To see over its surroundings, a rover's spinning lidar must stand 20.1 mm above the floor of the tower's neck, and this part carries it there. The floor has a round recess 84 mm across and 1 mm deep. The lidar's base is 85.3 mm across, weighs 1.0 kg with its head and has four M5 threads, 10 mm deep, on a 72 mm circle; M5x35 screws come from below through 6 mm of floor and roof under the recess. In a rollover the lidar is pushed sideways with 180 N, 144 mm above its foot. Lamp leads run round the outside. The lidar's own two leads, 6 and 3 mm thick, come up to the middle of its foot through a 40 mm hole in the neck's floor. The space is dry. We make two a year.

The screws need a stiff seat at each of four points, and a closed ring gives that with one turned part in 6061-T6. Four separate spacers would be loose pieces to juggle under the lidar.

Height is 21.1 mm: the 20.1 mm asked plus 1 mm in the recess. With an outside of 83.9 mm the ring drops into the recess, which centres it, and stays within the lidar's own outline, clear of the leads.

The bore is 62 mm. It lets the lidar's two leads through, takes out idle metal and still leaves 2.2 mm inside and 3.2 mm outside each 5.5 mm screw hole.

The screws clamp 6 + 21.1 mm and so reach 7.9 mm into the lidar. In a rollover the moment is 180 × 0.144 = 26 Nm; over the holes' 51 mm spacing that pulls with about 255 N on each of two screws, light for M5.

The part in FreeCAD (millimetres):

```python
"""Lidar riser. z counts from the height of the rover's front axle: the neck's floor lies at 195.9, the ring's foot at 194.9."""

import math
import FreeCAD as App
import Part
from FreeCAD import Vector

CLEAR = {2: 2.4, 2.5: 2.9, 3: 3.4, 4: 4.5, 5: 5.5, 6: 6.6}
LEAD_IN = 0.5
RADIAL = (0, 90, 180, 270)
LID_TOP = 136
BASE = (148, 162, 55)
TOWER_GASKET_SET = 1.9
BASE_FOOT = LID_TOP + TOWER_GASKET_SET
BASE_TOP = BASE_FOOT + BASE[2]
NECK_FLOOR = 3
RISER_D, RISER_BORE, RISER_SEAT = 84, 62, 1
LIDAR_FOOT = 216
LIDAR_PCD = 72


def polar(r, angle):
    return r * math.cos(math.radians(angle)), r * math.sin(math.radians(angle))


LIDAR_SCREWS = [polar(LIDAR_PCD / 2, a + 45) for a in RADIAL]
RISER_FOOT = BASE_TOP + NECK_FLOOR - RISER_SEAT
RISER_H = LIDAR_FOOT - RISER_FOOT

lead_in = Part.makeCone((RISER_D - 1) / 2, (RISER_D - 0.1) / 2, LEAD_IN, Vector(0, 0, RISER_FOOT))
ring = Part.makeCylinder((RISER_D - 0.1) / 2, RISER_H - LEAD_IN, Vector(0, 0, RISER_FOOT + LEAD_IN))
riser = lead_in.fuse(ring)

# The bore and the screw holes run 1 mm past both ends
riser = riser.cut(Part.makeCylinder(RISER_BORE / 2, RISER_H + 2, Vector(0, 0, RISER_FOOT - 1)))
for x, y in LIDAR_SCREWS:
    riser = riser.cut(Part.makeCylinder(CLEAR[5] / 2, RISER_H + 2, Vector(x, y, RISER_FOOT - 1)))

result = riser.removeSplitter()
Part.show(result)
```
